We need the hollow shaft that drives the base joint's strain wave reducer from a belt pulley. It turns at up to 5,900 rpm with 2 N m at peak.

Measure z from the reducer's toothed face towards the pulley. Two 35 × 47 × 7 bearings sit at z −7 to 0 and 24 to 31. A 35 × 42 × 4 lip seal runs at z 31.5 to 35.5, and the shaft goes in through it, pulley end first. The wave generator has a 38 mm bore, fills z 1 to 15 and has two M4 set screws at z 12, 90° apart. The pulley has a 33 mm bore, fills z 52 to 70 and has two M3 set screws at z 55, also 90° apart. A cable sleeve, 28 mm outside, runs through the middle and doesn't turn with the shaft. Grease on the reducer's side; 400 a year.

Torque hardly matters: 2 N m on the thinnest tube is less than 1 MPa of shear. The sleeve and the bearings set the diameters. A 29 mm bore clears the sleeve by 0.5 mm all round and leaves 3 mm of wall under the bearings and 2 mm under the pulley.

I turn it from C45, then harden and grind it, because the seal's lip runs directly on it. The 35 mm bearing seat simply continues as the seal's land. The pulley's seat is 2 mm smaller, so its flats can pass under the lip, covered by a thin fitting sleeve. Cones at the nose and behind the pulley seat open the lip gently, and the second also stops the pulley.

A 39.5 mm collar from z 15 to 24 locates the wave generator on one side and a bearing on the other. All set screws bear on flats 0.3 mm deep, so their burrs don't jam the bores.

The model, in CadQuery:

```python
"""J1 input shaft."""

import cadquery as cq

PLAY = 0.04  # off a spigot
BEARING_FIT = 0.01  # a bearing is so tight on its ground shaft, and so free in its housing
LEAD_IN = 0.5
CHAMFER = 0.3

CAM_START = 1
SHAFT_FLAT = 0.3
CAM_COLLAR = 0.75
SEAL_ENTRY = 32  # DIN 3760: the small end of the cone that opens a seal's lip

REDUCER_LENGTH = 24
CAM_WIDTH = 8
CAM_BORE = 38
CAM_HUB_LENGTH, CAM_SCREW = 6, 4  # the wave generator's own hub, and the size of its set screws
BEARING_BORE, BEARING_WIDTH = 35, 7
BORE = 29
PULLEY_BORE, PULLEY_LENGTH = 33, 18
HUB_END = 70  # z of the pulley's outer face
FLAT = 17  # length of the two flats for its set screws


def seal_cone(small, large, z):
    """Opens a seal's lip: from the small radius at z down to the large one, at 26 degrees."""
    return [(small, z), (large, z - round(2 * (large - small), 1))]


# The ground radii: for the bearings and seals, for the pulley and for the wave generator
seat = (BEARING_BORE + BEARING_FIT) / 2
slide = (PULLEY_BORE - PLAY) / 2
cam = CAM_BORE / 2
inside = BORE / 2

shoulder = CAM_START + CAM_WIDTH + CAM_HUB_LENGTH
# The second cone is the pulley's stop too
stop = HUB_END - (PULLEY_LENGTH - LEAD_IN)
nose = seal_cone(SEAL_ENTRY / 2, slide, HUB_END) + seal_cone(slide, seat, stop)

# The bearings' seats run on as the seals' lands. The pulley's seat is smaller, so that its flats pass under a seal's lip.
profile = [
    (seat - LEAD_IN, -BEARING_WIDTH),
    (seat, -BEARING_WIDTH + LEAD_IN),
    (seat, 0),
    (cam - CHAMFER, 0),
    (cam, CHAMFER),
    (cam, shoulder),
    (cam + CAM_COLLAR, shoulder),
    (cam + CAM_COLLAR, REDUCER_LENGTH),
    (seat, REDUCER_LENGTH),
    *reversed(nose),
    (inside + CHAMFER, HUB_END),
    (inside, HUB_END - CHAMFER),
    (inside, -BEARING_WIDTH + CHAMFER),
    (inside + CHAMFER, -BEARING_WIDTH),
]

shaft = cq.Workplane("XZ").polyline(profile).close().revolve(360, (0, 0, 0), (0, 1, 0))

# For the pulley's set screws and for the wave generator's: the floor from the axis, and the ends in z
screw_z = CAM_START + CAM_WIDTH + CAM_HUB_LENGTH / 2
half = CAM_SCREW / 2 + 0.5
shaft_flats = [
    (PULLEY_BORE / 2 - SHAFT_FLAT, HUB_END - FLAT, HUB_END),
    (cam - SHAFT_FLAT, screw_z - half, screw_z + half),
]

for floor, low, high in shaft_flats:
    flat = cq.Workplane("XY").box(2, 20, high - low, centered=(False, True, False)).translate((floor, 0, low))
    shaft = shaft.cut(flat).cut(flat.rotate((0, 0, 0), (0, 0, 1), -90))

result = shaft
```
